Two of these carry a folding screen on its friction hinges, so 4,000 a year, the same piece left and right.

Datum is the hinge axis with the screen shut: f forward along the screen, u upward, its face being down. The hinge shaft ends in a 7 mm square, 2.8 long, its corners rounded to 0.8, with an M4 screw and a 12 mm washer. There must be no play. M3 screws come in through the screen's side at f 36.5, u -0.5 and 7.5, and at f 93.5, u 7.5. The display panel fills everything beyond f 41 below u 3.5, and the screen's back is at u 12.8. The inside of its front sheet is at u -6.8, and beside the arms the casing ends at f 28.5.

At 120 degrees open the arm must meet a fixed edge 17.3 mm behind and 14 above the axis. Someone shoving the screen against that stop puts 13 N m through each arm.

The panel leaves only a strip above it for the far screw, so the arm becomes a deep block at the hinge with a slim tail, 7.8 mm high, passing 0.3 mm over the panel. The tail sets the material. 13 N m over the 57 mm between the screws is 228 N, and 53 mm from the tail's root that gives about 400 MPa in a section 3 x 7.8 mm. Mild steel would bend, so it is 42CrMo4 tempered to 32 HRC. A 3 mm round relief takes the sharp corner out of the root.

Its outline is laser-cut and its holes are drilled, as the laser leaves a skin in this steel that is too hard for tap and broach. Then it is tapped, broached, tumbled and blackened. The square hole is 6.98 mm, 0.02 mm under the shaft, so that it presses on without play, and the washer clamps it. At 0.08 mm under it would be too tight: on 7 mm that is 1.1%, shared between arm and shaft, and the arm's steel yields at about 0.4%. 0.02 mm is only 0.3%. The arm's upper edge runs 8 mm from the axis, which is what brings it onto the stop edge at 120 degrees. Being flat, it fits both sides.

CAD program (CadQuery, mm):

```python
"""Hinge arm. y runs to the rear and z up from the screen's face, with the hinge axis at y 387, z 8: f = 387 - y, u = z - 8."""

import cadquery as cq

THIN = 1.2
M3 = 3
LID_Z = 19.5
LID_THICK = 22
LID_END = 358.5
HINGE_Y = 387
HINGE_Z = 27.5
PANEL_Y = 184
PANEL_LONG = 324
PANEL_THICK = 10.3
ARM_THICK, ARM_R, ARM_SQUARE, ARM_PRESS, ARM_END = 3, 8, 7, 0.02, 287
ARM_RELIEF = 3  # rounds the root of the arm's tail, clear of the panel's corner
ARM_HOLES = [(350.5, 7.5), (350.5, 15.5), (293.5, 15.5)]

square = ARM_SQUARE - ARM_PRESS

axis, edge, top = HINGE_Z - LID_Z, PANEL_Y + PANEL_LONG / 2 + 0.5, LID_THICK - 2 * THIN
under = THIN + PANEL_THICK + 0.3

arm = (
    cq.Workplane("YZ")
    .moveTo(HINGE_Y, axis - ARM_R)
    .threePointArc((HINGE_Y + ARM_R, axis), (HINGE_Y, axis + ARM_R))
    .lineTo(LID_END + 5, axis + ARM_R)
    .lineTo(LID_END + 1, top)
    .lineTo(ARM_END, top)
    .lineTo(ARM_END, under)
    .lineTo(edge, under)
    .threePointArc((edge + ARM_RELIEF / 2, under - ARM_RELIEF / 2), (edge, under - ARM_RELIEF))
    .lineTo(edge, 3)
    .lineTo(LID_END + 1, 3)
    .lineTo(LID_END + 12, axis - ARM_R)
    .close()
    .extrude(ARM_THICK)
)

socket = (
    cq.Workplane("YZ", origin=(0, HINGE_Y, axis))
    .rect(square, square)
    .extrude(ARM_THICK)
    .edges("|X")
    .fillet(0.5)
)
holes = cq.Workplane("YZ").pushPoints(ARM_HOLES).circle(M3 / 2).extrude(ARM_THICK)

result = arm.cut(socket).cut(holes)
```
